A refrigerator door's magnetic gasket must snap in and pull out by hand, and this strip holds it along the top and bottom of both doors: four in each product, 1.2 million a year. The gasket's frame is 558 mm wide on its centre line, with square corners where the strip meets those of the sides; its dart has a 1.6 mm neck, barbs 5.6 mm across that catch 1.2 mm below the seating face, and a tip 4.8 mm deep. Measured from the gasket's centre line, the door offers one flat surface beyond 7 to 8 mm outwards and another, level with it, beyond 5.5 mm inwards, and a moulding gate 7 to 10 mm outwards may stand 0.4 mm proud; foam is poured against the back, must not reach the dart, and has to hold the strip against about 17 N of magnet pull.

The dart needs an undercut along its whole length, which an extrusion gives at no extra cost. The strip is rigid PVC, sawn at 45 degrees to 558 mm on the centre line.

A closed trough, 8.8 mm wide and 6.5 mm deep with 1.2 mm walls, sinks between the two surfaces and keeps the foam out. Its mouth is 4 mm wide, so each 2.8 mm half of the dart catches 0.8 mm behind a lip. Inside, 6.4 mm of width and 0.5 mm under the tip leave the barbs room to spring open.

Wings reach 13 mm to each side and bridge the gap to both surfaces. They bear only on the last 2.5 mm, where they are 1.2 mm thick. Between there and the trough they are 0.7 mm, which leaves 0.5 mm of room for the gate, so the strip lies flat without trimming it.

CAD program (FreeCAD, mm):

```python
"""Cross channel. One wing lies on the cap at the door's end, the other on the rim of the door's liner."""

import FreeCAD as App
import Part
from FreeCAD import Vector

SEAL_X = 279
CHANNEL_W, CHANNEL_H, CHANNEL_T, CHANNEL_WING, CHANNEL_SLOT = 8.8, 6.5, 1.2, 13, 4  # the gasket's seat is extruded, since an undercut in the door's vacuum-formed liner would need moving mould parts
WING_T, WING_LAND = 0.7, 2.5  # the channel's wings bear at their edges only, and stand clear of the caps' gates


def mirrored(half):
    return [*half, *[(-x, y) for x, y in half[::-1]]]


CHANNEL = mirrored([(CHANNEL_W / 2, -CHANNEL_H), (CHANNEL_W / 2, -WING_T), (CHANNEL_WING - WING_LAND, -WING_T), (CHANNEL_WING - WING_LAND, -CHANNEL_T),
                    (CHANNEL_WING, -CHANNEL_T), (CHANNEL_WING, 0), (CHANNEL_SLOT / 2, 0),
                    (CHANNEL_SLOT / 2, -CHANNEL_T), (CHANNEL_W / 2 - CHANNEL_T, -CHANNEL_T), (CHANNEL_W / 2 - CHANNEL_T, CHANNEL_T - CHANNEL_H)])
length = 2 * SEAL_X

# the ends are mitred at 45 degrees
reach = 2 * CHANNEL_WING
outline = [Vector(x, y, -2 * CHANNEL_H) for x, y in mirrored([(length / 2 - reach, -reach), (length / 2 + reach, reach)])]
mitre = Part.Face(Part.makePolygon(outline + outline[:1])).extrude(Vector(0, 0, 4 * CHANNEL_H))

profile = [Vector(-length, y, z) for y, z in CHANNEL]
channel = Part.Face(Part.makePolygon(profile + profile[:1])).extrude(Vector(2 * length, 0, 0))

result = channel.common(mitre)
Part.show(result)
```
